- Adapts a flat carbide blade, 31 × 5.5 × 1.5 mm, to a round socket in an oscillating knife. Other blade thicknesses will get their own version.
- Datum: the socket's lower face, on its axis. The socket's bore is 6 mm and 15.5 mm deep, with a closed end.
- The blade's tip stands 18.5 mm below datum and its flat faces lie evenly about the axis.
- An M4 × 6 screw enters from the side, 6 mm above datum. It ends in a dog 2.5 mm across and 1.25 mm long, which has to press on the blade itself.
- 50 N upward and 30 N sideways at the blade, 1,400 m/s² of shaking, and 1 N m of twist if the blade jams.
- 800 a year. The shop has no wire erosion.

The clip must let one screw hold both itself and the blade. It is a 5.96 mm pin of 42CrMo4, 16 mm long, that bottoms in the socket and stands 0.5 mm out.

A 1.6 mm slit runs right across it. It is milled from the side, so it ends round. Held on the flank away from the screw, the 1.5 mm blade stops where the round begins, 13 mm up; pushed in loose, it can go 0.28 mm further. So the cutter's blade height has to be set afresh after each change of blade. The slit is 0.05 mm off centre: the screw pushes the blade onto the far flank, and there it lies on the axis.

The screw's dog passes a 2.7 mm hole. Its M4 body stops 2.0 mm from the axis, so I mill a flat at 1.6 mm over the lower 10 mm. Without the flat, the body would land on the clip and the dog wouldn't reach the blade. A flat at 1.8 mm would be too shallow for some screws: ISO 4028 lets this dog be as short as 1.0 mm. Then the body has to come in to 1.75 mm, and would meet the clip 0.05 mm too soon. At 1.6 mm it stays 0.15 mm clear, and 0.75 mm of wall is left between flat and slit.

Upward force goes straight into the slit's end. Twist is held by friction and by the dog in its hole; I would test that at 1 N m.

CAD program (OpenSCAD, mm):

```openscad
/*
Blade clip. Its lower end is at z = 0, 0.5 mm below the datum (the socket's lower face).

BLADE_TIP_Z, CLIP_Z and BLADE_SCREW_Z are heights above the knife tool's sole, where the datum is at 20.5.
*/

$fn = 96;
eps = 0.01;

EDGE = 0.3;

BLADE_L = 31;
BLADE_T = 1.5;
BLADE_SEATED = 13;
BLADE_TIP_Z = 2;
CLIP_Z = BLADE_TIP_Z + BLADE_L - BLADE_SEATED;
CLIP_D = 5.96;
CLIP_L = 16;
CLIP_FLAT = 1.6;  // the flat clears the screw's body even if its dog is only 1.0 long
CLIP_FLAT_L = 10;
SLIT_W = BLADE_T + 0.1;  // other blade thicknesses take a clip of their own
SLIT_Y = (BLADE_T - SLIT_W) / 2;  // the clamped blade lies on the far flank, on the axis
BLADE_SCREW_Z = 26.5;
CLIP_HOLE = 2.7;

// A plain round bar with broken edges.
module bar(d, length, edge = EDGE) {
    rotate_extrude()
        polygon([
            [0, 0],
            [d / 2 - edge, 0],
            [d / 2, edge],
            [d / 2, length - edge],
            [d / 2 - edge, length],
            [0, length]
        ]);
}

// Milled with a round end instead of wire-cut.
module slit() {
    translate([0, SLIT_Y, 0])
        rotate([90, 0, 90])
            linear_extrude(2 * CLIP_D, center = true)
                hull()
                    for (z = [-BLADE_SEATED, BLADE_SEATED])
                        translate([0, z]) circle(d = SLIT_W);
}

module flat() {
    translate([-CLIP_D / 2, -CLIP_FLAT - CLIP_D, -eps])
        cube([CLIP_D, CLIP_D, CLIP_FLAT_L + eps]);
}

module screw_hole() {
    translate([0, 0, BLADE_SCREW_Z - CLIP_Z])
        rotate([90, 0, 0])
            cylinder(d = CLIP_HOLE, h = CLIP_FLAT + eps);
}

difference() {
    bar(CLIP_D, CLIP_L);
    slit();
    flat();
    screw_hole();
}
```
